Under the cylinder of a robot's air clamp, a tray has to shield that cylinder from below and hold the front crossbar level while 0.6 kg hangs up to 59 mm ahead of it. Taking the crossbar's front face and the tool's centre line as datum, the crossbar is 15 mm deep and rests on the tray, with two M5 threads in its underside 7.5 mm back and 36 mm apart. The base of the aluminium frame that holds the tray, a 4 mm upright strip, has its outer face 125 mm back and its lower edge level with the crossbar's underside. Two tabs, 10 mm wide and 44 mm apart, hang 4.25 mm below that edge. A robot bracket covers the outer face from 6 mm above the edge upward. The cylinder's lowest point is more than 5 mm above the tray. Quantity: 100 a year, for oily, dusty halls.

The tray has to be flat under the crossbar and stiff behind it, and it must weld to the frame. A laser-cut sheet of 5052-H32, 1.5 mm thick, does this once its edges are turned up. With lips 7 mm high overall the section is some ten times stiffer than the flat sheet.

The side lips start right behind the crossbar, so it butts on their ends, and stop within 0.4 mm of the frame's base. Slots 1.5 mm wide relieve the bends at both ends. The floor widens from 56 mm at the front to 75 mm at the base.

The third lip turns up outside the base. It reaches 5.5 mm above the frame's lower edge, so it clears the bracket by 0.5 mm.

Windows 10.2 mm wide locate the tabs, which are welded from below. The tabs' outer faces lie where the end bend begins, so the windows run on through that bend. Two 5.5 mm holes let M5 screws pull the crossbar down flat.

The part in build123d (millimetres):

```python
"""Tray. Origin: the middle of the narrow end, on the underside."""

import math
from build123d import *

BAR_THICK = 15
FRAME_LENGTH = 125
STRIP = 4
TAB_WIDTH = 10  # two tabs under the base locate the tray and are welded to it
TAB_SPACING = 44
SHEET = 1.5
TRAY_NARROW = 56
TRAY_WIDE = 75
TRAY_TAPER = math.degrees(math.atan((TRAY_WIDE - TRAY_NARROW) / 2 / FRAME_LENGTH))
TRAY_BEND_RADIUS = 1.5
LIP_HEIGHT = 7
LIP_FROM = BAR_THICK / math.cos(math.radians(TRAY_TAPER))
LIP_TO = FRAME_LENGTH - STRIP
LIP_CORNER = 1
TRAY_CORNER = 2
RELIEF_WIDTH = 1.5
RELIEF_DEPTH = 4
TRAY_HOLE = 5.5  # ISO 273 medium
TRAY_SCREW_SPACING = 36
TAB_PLAY = 0.2
WINDOW_FROM = FRAME_LENGTH - STRIP - TAB_PLAY  # the windows for the tabs run right through the bend of the end lip
WINDOW_HEIGHT = 4


def pair(spacing):
    return (-spacing / 2, spacing / 2)


def lip_section():
    """A turned-up edge of the tray: its outer face at x = 0, the tray's underside at y = 0."""
    outer = TRAY_BEND_RADIUS + SHEET
    with BuildSketch() as lip:
        with BuildLine():
            RadiusArc((-outer, 0), (0, outer), -outer)
            Polyline((0, outer), (0, LIP_HEIGHT), (-SHEET, LIP_HEIGHT), (-SHEET, outer))
            RadiusArc((-SHEET, outer), (-outer, SHEET), TRAY_BEND_RADIUS)
            Line((-outer, SHEET), (-outer, 0))
        make_face()
    return lip.sketch


TRAY_EDGE = Pos(0, TRAY_NARROW / 2) * Rot(0, 0, TRAY_TAPER)  # x runs along the far edge, y outward


def tray_floor():
    """What stays flat of the tray, with the bend reliefs."""
    outer = TRAY_BEND_RADIUS + SHEET
    with BuildSketch() as floor:
        with BuildLine():
            Polyline((0, 0), (FRAME_LENGTH, 0), (FRAME_LENGTH, TRAY_WIDE / 2), (0, TRAY_NARROW / 2), close=True)
        make_face()
        fillet(floor.vertices().group_by(Axis.X)[0].sort_by(Axis.Y)[-1], TRAY_CORNER)
        with Locations(TRAY_EDGE * Pos((LIP_FROM + LIP_TO) / 2, 0)):
            Rectangle(LIP_TO - LIP_FROM, 2 * outer, mode=Mode.SUBTRACT)
            with GridLocations(LIP_TO - LIP_FROM + RELIEF_WIDTH, 0, 2, 1):
                SlotOverall(2 * RELIEF_DEPTH, RELIEF_WIDTH, rotation=90, mode=Mode.SUBTRACT)
        mirror(about=Plane.XZ)
    return floor.sketch


outer = TRAY_BEND_RADIUS + SHEET
with BuildPart() as tray:
    extrude(tray_floor(), amount=SHEET, dir=(0, 0, 1))
    # Side lips
    side = extrude(TRAY_EDGE * Plane.YZ.offset(LIP_FROM).location * lip_section(), amount=LIP_TO - LIP_FROM,
                   dir=Plane(TRAY_EDGE).x_dir, mode=Mode.PRIVATE)
    add(side)
    mirror(side, about=Plane.XZ)
    # End lip, outside the base of the U
    extrude(Pos(FRAME_LENGTH + outer, -TRAY_WIDE / 2) * Plane.XZ.location * lip_section(), amount=TRAY_WIDE, dir=(0, 1, 0))
    fillet(tray.edges().group_by(Axis.Z)[-1].filter_by(lambda edge: edge.length < 2 * SHEET), LIP_CORNER)
    # Holes for the tray screws and windows for the tabs of the U-frame
    with BuildSketch():
        with Locations(*[(BAR_THICK / 2, y) for y in pair(TRAY_SCREW_SPACING)]):
            Circle(TRAY_HOLE / 2)
        with Locations(*[(WINDOW_FROM, y) for y in pair(TAB_SPACING)]):
            Rectangle(FRAME_LENGTH + outer - WINDOW_FROM, TAB_WIDTH + TAB_PLAY, align=(Align.MIN, Align.CENTER))
    extrude(amount=WINDOW_HEIGHT, mode=Mode.SUBTRACT)

result = tray.part
```
